This ring fixes a vehicle charging inlet to a body panel and locks its twist-on cap. Datum: z 0 is the insulator's face, forwards positive; the panel is at z -10.25.
- Housing, entering from behind and joined for life: rim 79.2 across from z -2.5 to 0.5; shoulder at z 1.5; key 4 wide, 3.6 high, at -30°, radius 36.7 to 37.9.
- Cap: two lugs, 77.2 across, 36 wide, 2 thick, enter at top and bottom and turn 60° clockwise. Locked, their front faces lie at z 4.5. The skirt's bore is 84.4, its edge at z 2.5. The seal needs a flat rim at z 7, about 80 across.
- Panel: four countersunk M5 screws on a 70 mm square; 2 mm sponge gasket, pressed to 1.25.
- Cap cord, 0.8 mm: 100 N tug.
- A connector brings 900 N downwards, 100 mm ahead of the panel.
- Outdoors; within a 130 mm circle; 20,000 a year.

The lugs need a lip to hook under, which is an undercut from the front. I leave the tracks open at the back, where a plain core forms them and the housing's shoulder closes them. The part is injection moulded in PA6-GF30 V0, with one slide for the cord's eye.

The lip is 2.5 mm thick with a 74 mm bore, so the lugs overlap it by 1.6 mm. Slanted notches pass them, and the tracks' end walls stop the turn. The rear bore is 78.4 mm, 0.4 mm tight a side, for an ultrasonic weld.

The plate is 116 mm across and 4 mm thick. Eight pads, 1.25 mm high, stand beside the screws and limit the gasket's squeeze. Under the step load each upper screw pulls about 600 N, roughly 67 MPa at the collar's foot: the spot to test first. The eye is 3 mm thick; a forward tug bends it to about 59 MPa.

The model, in OpenSCAD:

```openscad
// Flange. Flange and collar; the housing's rim is welded into it ultrasonically from behind.

$fn = 96;
FN_LARGE = 180;  // for the large radii
eps = 0.01;

DRAFT = 0.6;
DECK_R = 36.8;
RIM_R = 39.6;
RIM_Z = 1.5;
FLANGE_R = 58;
FLANGE_Z = -5;
FLANGE_BACK_Z = -9;
COLLAR_R = 41.5;
COLLAR_Z = 7;
BOLT_PITCH = 70;
BOLT_D = 6.4;
SINK_D = 11.4;
LIP_R = 37;
LIP_T = 2.5;
NOTCH_R = 39;
NOTCH_W = 42.5;
NOTCH_Y = 30;
NOTCH_SLANT = 60;
TWIST = 60;
EYE_D = 6;
EYE_HOLE = 2.5;
EYE_AT = 45.2;
EYE_Z = -3.6;
EYE_T = 3;
WELD_BITE = 0.4;  // the step that melts in an ultrasonic shear weld
WELD_L = 2.5;
WELD_LEAD = 0.35;
WELD_Z = 0.5;
TRAP_R = 38;  // the flash trap ahead of the weld
KEY_ANGLE = -30;
KEY_W = 4;
KEY_H = 3.6;
KEY_PLAY = 0.15;
PAD_D = 7;
PAD_H = 1.25;
PAD_ANGLE = 9;
LUG_W = 36;

function xy(c) = [c[0], c[1]];
function unit(v) = v / norm(v);

// Points of an arc of radius r that rounds corner p between its neighbours a and b
function rounded(a, p, b, r, steps = 6) =
    let (u = unit(a - p), v = unit(b - p),
         half = acos(u * v) / 2,
         centre = p + unit(u + v) * r / sin(half),
         from = p + u * r / tan(half) - centre,
         to = p + v * r / tan(half) - centre,
         sweep = 180 - 2 * half)
    [for (i = [0:steps])
        centre + (from * sin(sweep * (1 - i / steps)) + to * sin(sweep * i / steps)) / sin(sweep)];

// A section from corners [r, z], or [r, z, radius] where rounded
module profile(corners) {
    n = len(corners);
    polygon([for (i = [0:n - 1])
        let (c = corners[i])
        each len(c) == 3
            ? rounded(xy(corners[(i + n - 1) % n]), xy(c), xy(corners[(i + 1) % n]), c[2])
            : [c]]);
}

// Extrudes a convex outline that narrows upwards; starts eps below z = 0
module drafted(h, taper) {
    hull() {
        translate([0, 0, -eps]) linear_extrude(eps) children();
        translate([0, 0, h - eps]) linear_extrude(eps)
            offset(delta = -h * tan(taper)) children();
    }
}

module key_outline(grow = 0) {
    rotate(KEY_ANGLE) translate([(DECK_R + TRAP_R) / 2 - 0.1, 0])
        square([TRAP_R - DECK_R + 4 * grow, KEY_W + 2 * grow], center = true);
}

module notch_outline() {
    h = COLLAR_R - NOTCH_Y;
    top = NOTCH_W / 2 - h / tan(NOTCH_SLANT);
    intersection() {
        translate([0, NOTCH_Y])
            polygon([[-NOTCH_W / 2, 0], [NOTCH_W / 2, 0], [top, h], [-top, h]]);
        circle(NOTCH_R, $fn = FN_LARGE);
    }
}

module track_outline(angle) {
    intersection() {
        rotate(-angle) square([LUG_W, 2 * COLLAR_R], center = true);
        circle(NOTCH_R, $fn = FN_LARGE);
    }
}

// A tether eye that blends into a wall of radius r
module eye(r, centre, blend) {
    difference() {
        offset(r = -blend) offset(delta = blend) union() {
            circle(r, $fn = FN_LARGE);
            hull() for (y = [-centre, centre - 2 * r])
                translate([0, y]) circle(d = EYE_D);
        }
        circle(r - 0.5, $fn = FN_LARGE);
        translate([0, -centre]) circle(d = EYE_HOLE);
    }
}

// A through hole with a 90 degree countersink, its top at z = 0
module countersunk_hole() {
    depth = FLANGE_Z - FLANGE_BACK_Z;
    translate([0, 0, -depth - 1]) cylinder(h = depth + 2, d = BOLT_D);
    translate([0, 0, -SINK_D / 2])
        cylinder(h = SINK_D / 2 + eps, r1 = 0, r2 = SINK_D / 2 + eps);
}

difference() {
    union() {
        rotate_extrude($fn = FN_LARGE)
            profile([
                [RIM_R + 0.2, FLANGE_BACK_Z],
                [FLANGE_R, FLANGE_BACK_Z],
                [FLANGE_R - 0.1, FLANGE_Z, 0.6],
                [COLLAR_R + 0.2, FLANGE_Z, 0.6],
                [COLLAR_R, COLLAR_Z, 0.6],
                [LIP_R, COLLAR_Z],
                [LIP_R + 0.1, RIM_Z],
                [RIM_R - WELD_BITE, RIM_Z],
                [RIM_R - WELD_BITE, WELD_Z - WELD_L],
                [RIM_R + 0.1, WELD_Z - WELD_L - WELD_LEAD]
            ]);

        translate([0, 0, EYE_Z]) linear_extrude(EYE_T) eye(COLLAR_R, EYE_AT, 1);

        // Pads beside each screw bear on the panel and limit the gasket's squeeze
        for (a = [45:90:315], side = [-1, 1])
            rotate(a + side * PAD_ANGLE)
                translate([BOLT_PITCH * cos(45), 0, FLANGE_BACK_Z - PAD_H])
                    cylinder(h = PAD_H + eps, r1 = PAD_D / 2 - PAD_H * tan(5), r2 = PAD_D / 2);
    }

    translate([0, 0, RIM_Z]) {
        drafted(KEY_H + KEY_PLAY, 1) key_outline(KEY_PLAY);

        // Two notches with slanted ends pass the cap's lugs
        for (a = [0, 180])
            rotate(a) drafted(COLLAR_Z - RIM_Z + 2 * eps, DRAFT) notch_outline();

        // Tracks under the lip; their end walls stop the twist
        for (angle = [TWIST / 2, TWIST])
            drafted(COLLAR_Z - LIP_T - RIM_Z, DRAFT) track_outline(angle);
    }

    // Holes for four ISO 10642 M5 screws
    for (x = [-1, 1], y = [-1, 1])
        translate([x * BOLT_PITCH / 2, y * BOLT_PITCH / 2, FLANGE_Z]) countersunk_hole();
}
```
